This is the rear rail of the base under an electrical cabinet 1400 mm wide and 450 mm deep. Sizes run from the rail's left end and its outer rear face.

- At each corner it meets an end rail at right angles. The end rails are 75 high and 40 wide, open toward the inside, with ends cut at 45°.
- Two foot plates, each 88 wide, lie under it, centred 84 from either end.
- The cabinet's floor rests on top. M10 bolts come down through it at 150, 700 and 1250, each 24 in from the outer face. Their nuts are put on from inside the base.
- Load: 1,200 N from the cabinet, spread along the rail.
- Dry indoor air.
- 120 a year.

The rail is a beam between two feet 1232 mm apart that must also let a hand reach three nuts. A channel does both: its web closes the rear, and its open side faces inward.

I use S235 channel, 75 × 40 × 5 mm, sawn to 1400 mm. Both ends are mitred at 45° to meet the end rails, so the corners weld up closed. It is powder coated after welding.

The load bends it by 1,200 × 1232 / 8 = 185,000 N mm. At the weakest place, the middle bolt hole, the section modulus is about 12,900 mm³, so the stress is 14 MPa. Strength leaves ample room; the height comes from the end rails.

The three holes go through the upper flange only. They are 12 mm for M10 bolts, which takes up the scatter of a welded frame against a welded cabinet.

CAD program (build123d, mm):

```python
"""Base rear."""

from build123d import *

WIDTH = 1400
CHANNEL_H, CHANNEL_W, CHANNEL_T = 75, 40, 5
BASE_BOLT_XS, BASE_BOLT_INSET = (150, WIDTH / 2, WIDTH - 150), 24
CLEAR = {3: 3.4, 3.5: 4, 4: 4.5, 4.2: 4.8, 5: 5.5, 6: 6.6, 8: 9, 10: 11, 12: 13}
UP = (Align.CENTER, Align.CENTER, Align.MIN)
CUT = Mode.SUBTRACT


def block(xs, ys, zs, mode=Mode.ADD, at=((0, 0),)):
    """A box between two x, two y and two z, at each place."""
    with Locations(*[(x + min(xs), y + min(ys), min(zs)) for x, y in at]):
        Box(abs(xs[1] - xs[0]), abs(ys[1] - ys[0]), abs(zs[1] - zs[0]), align=Align.MIN, mode=mode)


def boss(d, zs, at=((0, 0),), mode=Mode.ADD):
    with Locations(*[(x, y, min(zs)) for x, y in at]):
        Cylinder(d / 2, abs(zs[1] - zs[0]), align=UP, mode=mode)


def drill(d, zs, at=((0, 0),)):
    boss(d, zs, at, CUT)


def profile(plane, points, r=0):
    """A closed outline on a plane, its corners rounded by r."""
    area = sum(a[0] * b[1] - b[0] * a[1] for a, b in zip(points, points[1:] + points[:1]))
    with BuildSketch(plane) as outline:
        Polygon(*(points if area > 0 else points[::-1]), align=None)
        if r:
            fillet(outline.vertices(), r)
    return outline.sketch


def base_channel(length):
    """Channel along x, web on y = 0, both ends mitred."""
    with BuildPart() as p:
        block((0, length), (0, CHANNEL_W), (0, CHANNEL_H))
        block((0, length), (CHANNEL_T, CHANNEL_W), (CHANNEL_T, CHANNEL_H - CHANNEL_T), CUT)
        extrude(profile(Plane.XY, [(0, 0), (length, 0), (length - CHANNEL_W, CHANNEL_W), (CHANNEL_W, CHANNEL_W)]), CHANNEL_H, mode=Mode.INTERSECT)
    return p.part


with BuildPart() as p:
    add(base_channel(WIDTH))
    drill(CLEAR[10] + 1, (CHANNEL_H - CHANNEL_T, CHANNEL_H), [(x, BASE_BOLT_INSET) for x in BASE_BOLT_XS])

result = p.part
```
